Ten cables run forward along the inside of a sprayer's frame: one of 13 mm, two of 8, one of 6 and six of 5. They need a tray that they can be laid into from above, plugs already fitted.

It hangs on three square uprights, 40 wide, whose inner faces lie in one plane. With y to the rear, their centres are at −235, 235 and 570. Each has a pilot hole for a 4.2 tapping screw, 370 above the floor. The uprights are welded in, so a pilot can lie up to 2 mm off its place. A battery pack's wall stands 41.5 mm from the uprights' faces. A handle below it reaches up to 314 above the floor, and a frame tube starts at 383. The fitter drives the screws from the battery side before the pack goes in. Condensation and some spray mist get there. 40 a year.

An open channel does it: cables drop in anywhere along its length. I bend it from 1.5 mm 5052 aluminium, which needs no coating in this damp. It runs 845 mm, 20 mm past the first and last upright's centres.

The width is 38, which leaves 3.5 mm to the battery pack. The back wall is 52 high and the front wall only 28. The screws sit 42 above the bottom, so the driver passes over the front wall, and so do cables with plugs on. Inside, 35 × 26.5 mm is 927 mm². The ten cables fill about 380 mm², or 41%, which leaves room to pull one out. With its bottom 328 above the floor, the duct clears the handle by 14 mm and the frame tube by 3. Three 8.5 mm holes are centred on the pilots. Plain 4.5 mm holes would let a 4.2 screw shift only 0.15 mm, and a pilot can be 2 mm off; these let it shift 2.15 mm. A 5.3 × 15 mm washer under each screw's head covers the hole, wherever in it the screw sits.

CAD program (build123d, mm):

```python
"""Cable duct. x = 0 is the uprights' inner faces; z = 0 is the duct's bottom, 328 above the floor."""

from build123d import *

PANEL_T = 1.5
UPRIGHT_Y = (-570, -235, 235, 570)
DUCT_W, DUCT_Z, DUCT_H, DUCT_Y, DUCT_SCREW_Z = 38, 328, (28, 52), (-255, 590), 370
DUCT_HOLE = 8.5  # under 5.3 x 15 washers, takes up 2 mm either way of the pilots' scatter
X, Y, Z = Vector(1, 0, 0), Vector(0, 1, 0), Vector(0, 0, 1)
CUT = Mode.SUBTRACT
ON_BASE = (Align.CENTER, Align.CENTER, Align.MIN)


def facing(origin, way, x_dir=None):
    """A place whose z axis points along way."""
    way = Vector(way).normalized()
    return Plane(origin, x_dir=x_dir or (X if abs(way.X) < 0.5 else Y), z_dir=way).location


def boss(d, length, *starts, way=Z, mode=Mode.ADD):
    """A cylinder from each start, along way."""
    with Locations(*(facing(p, way) for p in starts or [(0, 0, 0)])):
        Cylinder(d / 2, length, align=ON_BASE, mode=mode)


def holes(d, depth, *starts, way=Z):
    boss(d, depth, *starts, way=way, mode=CUT)


def outline(points, plane=Plane.XY, radii=()):
    """A polygon on a plane; radii rounds its corners, in the order of the points."""
    with BuildSketch() as sketch:
        Polygon(*points, align=None)
        for point, r in zip(points, radii):
            if r:
                fillet(sketch.vertices().sort_by_distance((*point, 0))[0], r)
    face = sketch.face()
    return plane * (face if face.normal_at().Z > 0 else -face)


def bent(points, t, plane):
    """The section of a sheet that lies left of a line, with an inside radius of one thickness."""
    line = [Vector(p) for p in points]
    ways = [(b - a).normalized() for a, b in zip(line, line[1:])]
    lefts = [Z.cross(w) for w in ways]
    mitres = [lefts[0], *((a + b) / (1 + a.dot(b)) for a, b in zip(lefts, lefts[1:])), lefts[-1]]
    other = [tuple(p + m * t)[:2] for p, m in zip(line, mitres)]
    radii = [0, *(2 * t if a.cross(b).Z > 0 else t for a, b in zip(ways, ways[1:])), 0]
    return outline([*points, *other[::-1]], plane, [*radii, *(r and 3 * t - r for r in radii[::-1])])


t = PANEL_T
with BuildPart() as part:
    extrude(bent([(0, DUCT_H[1]), (0, 0), (DUCT_W, 0), (DUCT_W, DUCT_H[0])], t, Plane.XZ.offset(-DUCT_Y[1])), amount=DUCT_Y[1] - DUCT_Y[0])
    holes(DUCT_HOLE, t, *((0, y, DUCT_SCREW_Z - DUCT_Z) for y in UPRIGHT_Y[1:]), way=X)

result = part.part
```
